At each end of a toothed shaft, a stack of arms and spacers has to be closed off. Your part fills the last gap. The shaft measures 27.95 over its tooth tips.

From the shaft's middle, a shim ring (28.1 x 40) ends at 228, and a standard circlip for a 28 mm shaft has its inner face at 235. The shims are chosen at assembly, so your part can have one fixed length. It turns with the shaft, touches no bearing, and passes on a side thrust of perhaps 300 N. It goes on by hand inside a case, in a dry indoor place. Two go into each breaker, so 2,400 a year.

This is a spacer ring, 7 mm long to fill 228 to 235. The bore is 28, which gives 0.05 mm over the tooth tips: it slides on by hand and still sits square. It needs no teeth of its own, as it carries no torque.

The outside is my choice. I take 31.95, a 2 mm wall. After the 0.4 mm chamfers a land 1.2 mm wide is left, about 110 mm², so 300 N presses on the circlip with less than 3 MPa.

I turn and bore it from S355 tube in one chucking, which keeps the faces square to the bore, and zinc it.

CAD program (CadQuery, mm):

```python
"""End sleeve. z = 0 is one end of the ring, not the shaft's middle; fitted, its ends lie 228 and 235 from there."""

import cadquery as cq

PLATE = 4
PLAY = 0.05  # comes off every shaft and pin that runs
EDGE = 0.4  # chamfer on turned ends and bores
POLE_PITCH = 210
POLE_X = (-POLE_PITCH, 0, POLE_PITCH)
MAIN_CLIP = 235
MAIN_SHIM = (40, 28.1, 1)
SPLINE_D = 28
SLEEVE_D = 32
ARM_X = 13
CAM_X = 92
CAM_T = 12


def ring(outside, bore, length):
    """A turned tube with chamfered edges."""
    return (
        cq.Workplane("XY")
        .circle(outside / 2)
        .circle(bore / 2)
        .extrude(length)
        .faces("|Z")
        .edges()
        .chamfer(EDGE)
    )


ARM_OUT = ARM_X + PLATE
SHIMMED = POLE_PITCH + ARM_OUT + MAIN_SHIM[2]
SLEEVES = {  # left ends, and length
    "end": ((-MAIN_CLIP, SHIMMED), MAIN_CLIP - SHIMMED),
    "arm": ([x - ARM_X for x in POLE_X], 2 * ARM_X),
    "outer": ((ARM_OUT - POLE_PITCH, CAM_X + CAM_T), POLE_PITCH - ARM_OUT - CAM_X - CAM_T),
    "inner": ((-ARM_OUT, ARM_OUT), CAM_X - ARM_OUT),  # inner ends
}
kind = "end"

result = ring(SLEEVE_D - PLAY, SPLINE_D, SLEEVES[kind][1])
```
